- Surrounds the front door opening in a hood's sloping face, 40° from level. Datum on its outer face: u from the middle, v up the slope from the eave.
- Corner facets: flanges behind the face up to u ±292, with 5.1 mm holes at u ±281, v 22, 98, 174, 250.
- Roof: its 2 mm lip laps the outside from v 311 to the ridge at v 343.
- Door: u ±268, up to v 306, on 10 mm wide foam whose outer edge is at u ±266 and v 304.
- Door hinges: 5.1 mm holes at v 326, u ±183 and ±223. Latch cams reach behind to u ±263 at v 96.
- Soffit: upright tabs behind, holes at u ±280, 14 mm below the eave. The door seals on its edge, so nothing may cross the opening there.
- Rain; 30 a year.

As nothing may cross the bottom of the opening, the frame is an upside-down U. It is cut in one piece from 2 mm 5052 aluminium, which folds well and welds to the roof's lip.

The opening is 508 mm wide and 292 mm high. Its edge lies 14 mm inside the door's, so the whole 10 mm of foam rests on metal with 2 mm to spare. The latch cams hook 9 mm behind the jambs. Each jamb is 38 mm wide, room for the foam and for the row of rivets into the facet's flange.

The head of the U is 47 mm high. It takes the upper foam and, under the roof's lip, the rivets of both hinges, so these also hold frame and lip together.

At the foot of each jamb a 20 mm lip folds by 50° to stand upright, where a rivet ties it to the soffit's tab.

The model, in FreeCAD:

```python
"""Front frame, built in its place on the robot.

The origin is on the ground under the hull's middle, z is up and the robot faces -y. The brief's datum is FRONT_SLOPE:
its x is u, its y is v, and its z points out of the hood.
"""

from math import atan2, degrees, hypot, radians, tan
import FreeCAD as App
import Part
from FreeCAD import Vector

LEFT, RIGHT = 1, -1
SIDES = (LEFT, RIGHT)
RIVET_HOLE = 5.1
HOOD_T = 2
EAVE_Z = 610
ROOF_Z = 831
HOOD_LIP = 20
FRONT_X = 292
FRONT_Y = -577
ROOF_Y = -314
SLOPE_RIVETS = (22, 98, 174, 250)
FRONT_DOOR_X = 268
FRONT_DOOR_H = 306
DOOR_LAP = 14
FRONT_HINGE_X = 203
HINGE_GAP = 2.5
HINGE_HOLES = (-18, 30)
HINGE_HOLE_Y = 20
LIP_RIVET = (280, 596)


def drill(shape, points, d, depth, z, start=0):
    """Feature: a hole at each point, against the direction z."""
    return shape.cut([Part.makeCylinder(d / 2, depth, p + z * start, -z) for p in points])


def flange(a, b, angle, length, t, r):
    """Feature: an edge flange on the corner line v = 0 of a sheet's outer face, from u = a to b, folded away from that face.

    The sheet itself ends where the bend starts.
    """
    back = (r + t) * tan(radians(angle) / 2)
    axis, along = Vector(a, back, -(r + t)), Vector(1, 0, 0)
    p, q = Vector(a, back, 0), Vector(b, back, 0)
    down = Vector(0, 0, -t)
    bend = Part.Face(Part.makePolygon([p, q, q + down, p + down, p])).revolve(axis, along, angle)
    tip = length - back
    leaf = Part.makeBox(b - a, tip, t, Vector(a, back - tip, -t)).rotated(axis, along, angle)
    return [bend, leaf]


FRONT_PITCH = degrees(atan2(ROOF_Z - EAVE_Z, ROOF_Y - FRONT_Y))
FRONT_SLOPE = App.Placement(Vector(0, FRONT_Y, EAVE_Z), App.Rotation(Vector(1, 0, 0), FRONT_PITCH))
FRONT_RUN = hypot(ROOF_Z - EAVE_Z, ROOF_Y - FRONT_Y) - 4
FRONT_RIVETS = [Vector(s * (FRONT_X - 11), v, 0) for s in SIDES for v in SLOPE_RIVETS]
LIP_RIVETS = [Vector(s * LIP_RIVET[0], FRONT_Y, LIP_RIVET[1]) for s in SIDES]
FIXED_LEAF_HOLES = [Vector(s * FRONT_HINGE_X + j * HINGE_HOLE_Y, FRONT_DOOR_H + HINGE_GAP - HINGE_HOLES[0], 0)
                    for s in SIDES for j in SIDES]

jamb, header = FRONT_DOOR_X - DOOR_LAP, FRONT_DOOR_H - DOOR_LAP
lip_angle = 90 - FRONT_PITCH
bend_v = 2 * HOOD_T * tan(radians(lip_angle) / 2)
half = [(jamb, header), (jamb, bend_v), (FRONT_X, bend_v), (FRONT_X, FRONT_RUN)]
points = [Vector(x, v, 0) for x, v in half + [(-x, v) for x, v in half[::-1]]]
frame = Part.Face(Part.makePolygon(points + points[:1])).extrude(Vector(0, 0, -HOOD_T))
for a, b in ((-FRONT_X, -jamb), (jamb, FRONT_X)):
    for piece in flange(a, b, lip_angle, HOOD_LIP, HOOD_T, HOOD_T):
        frame = frame.fuse(piece)
frame = frame.removeSplitter()
frame = drill(frame, FRONT_RIVETS + FIXED_LEAF_HOLES, RIVET_HOLE, 4 * HOOD_T, Vector(0, 0, 1), HOOD_T)
frame = frame.transformed(FRONT_SLOPE.toMatrix())
frame = drill(frame, LIP_RIVETS, RIVET_HOLE, 4 * HOOD_T, Vector(0, -1, 0), HOOD_T)

result = frame
Part.show(result)
```
